The user's knob turns and presses an encoder through this piece.

Heights are from the panel's underside.

- Knob: 6 mm D-bore, 4.5 mm over a flat 10 mm long; tip at +20 mm.
- Bearing: 4.0 mm bore from −1.3 to +6.75 mm, in an M7 bushing that ends at +7.0 mm.
- A washer, 0.4 mm thick and 3.05 mm inside when closed, stops outward travel against a face at −1.3 mm.
- Rotor between −3.9 and −2.5 mm: hole 3.99 mm round with flats 2.64 mm apart. Drive it, and slide through it.
- A pad below has a 2.4 mm head, top at −4.25 mm, and a stem 1.35 mm across and 1.75 mm long. House the stem and a 1.4 mm coil spring, 3.0 mm long in place.
- Press: 0.25 mm to meet the pad, then 0.25 mm with it. The pad ends the stroke.
- 100 N push or pull; 50 N sideways at the tip; at most 1.5 g.
- 3,000,000 a year.

The 50 N side load acts 13.25 mm above the bearing's mouth. On a 3.95 mm journal that is 663 / 6.05 = 110 MPa: too much for a plastic, easy for aluminium 6061-T6. Brass would carry it too, but would weigh about 3.5 g against 1.1 g.

The piece is turned from bar, 24.0 mm long. The 6 mm part ends 0.7 mm above the bushing, so 0.2 mm remains at full press and the pad takes the force.

The lower end stops at −4.0 mm, 0.25 mm above the pad. A socket, 1.5 mm across and 4.5 mm deep, takes stem and spring. A 0.45 mm groove, 3.0 mm across at its floor, holds the washer; 100 N puts about 20 MPa on the hollow section there.

Two flats, 2.6 mm apart, drive the rotor and run out on a 1 mm radius. They and the knob's flat are open to the cutter and milled in one set-up. Chamfers ease the knob and the bushing on.

The model, in FreeCAD:

```python
"""Shaft. Its tip points to +z; z = 0 lies 6.4 mm (body_h) below the panel's underside."""

import FreeCAD as App
import Part
from FreeCAD import Vector

body_h = 6.4
bush_l = 7.0
bore_d = 4.0
ceiling_z = 5.1
shaft_d, shaft_l, over_flat, flat_l, tip_chamfer, edge_break = 6.0, 20.0, 4.5, 10.0, 0.5, 0.2
neck, shoulder_break = 0.7, 0.1  # the shoulder stays clear of the bushing: the closed switch ends the stroke
tip_z, shaft_shoulder_z = body_h + shaft_l, body_h + bush_l + neck
journal_d, groove_d, groove_w = bore_d - 0.05, 3.0, 0.45
shaft_end_z, drive_z, drive_af, drive_r = 2.4, 4.4, 2.6, 1.0  # two drive flats, and the radius that they run out with
ring_t = 0.4
groove_z = ceiling_z - ring_t
take_up = 0.25  # until the shaft's end meets the pad; it takes up the tolerances of the stack
stem_l = 1.75
spring_l = 3.0
socket_d, socket_l = 1.5, stem_l - take_up + spring_l

half = [
    (0, shaft_end_z),
    (journal_d / 2 - edge_break, shaft_end_z),
    (journal_d / 2, shaft_end_z + edge_break),
    (journal_d / 2, groove_z),
    (groove_d / 2, groove_z),
    (groove_d / 2, groove_z + groove_w),
    (journal_d / 2, groove_z + groove_w),
    (journal_d / 2, shaft_shoulder_z),
    (shaft_d / 2 - shoulder_break, shaft_shoulder_z),
    (shaft_d / 2, shaft_shoulder_z + shoulder_break),
    (shaft_d / 2, tip_z - tip_chamfer),
    (shaft_d / 2 - tip_chamfer, tip_z),
    (0, tip_z),
]
profile = Part.makePolygon([Vector(x, 0, z) for x, z in half + half[:1]])
shaft = Part.Face(profile).revolve(Vector(0, 0, 0), Vector(0, 0, 1), 360)

flat = Part.makeBox(
    shaft_d, shaft_d, flat_l, Vector(-shaft_d / 2, -over_flat - shaft_d / 2, tip_z - flat_l)
)
drive_x = drive_af / 2 + drive_r


def drive_cutter(x):
    y = -shaft_d
    bottom_left, bottom_right = Vector(x - drive_r, y, 0), Vector(x + drive_r, y, 0)
    left, right = Vector(x - drive_r, y, drive_z), Vector(x + drive_r, y, drive_z)
    outline = Part.Wire([
        Part.LineSegment(bottom_left, left).toShape(),
        Part.Arc(left, Vector(x, y, drive_z + drive_r), right).toShape(),
        Part.LineSegment(right, bottom_right).toShape(),
        Part.LineSegment(bottom_right, bottom_left).toShape(),
    ])
    return Part.Face(outline).extrude(Vector(0, 2 * shaft_d, 0))


socket = Part.makeCylinder(socket_d / 2, socket_l, Vector(0, 0, shaft_end_z))

result = shaft.cut(flat).cut(drive_cutter(-drive_x)).cut(drive_cutter(drive_x)).cut(socket)
Part.show(result)
```
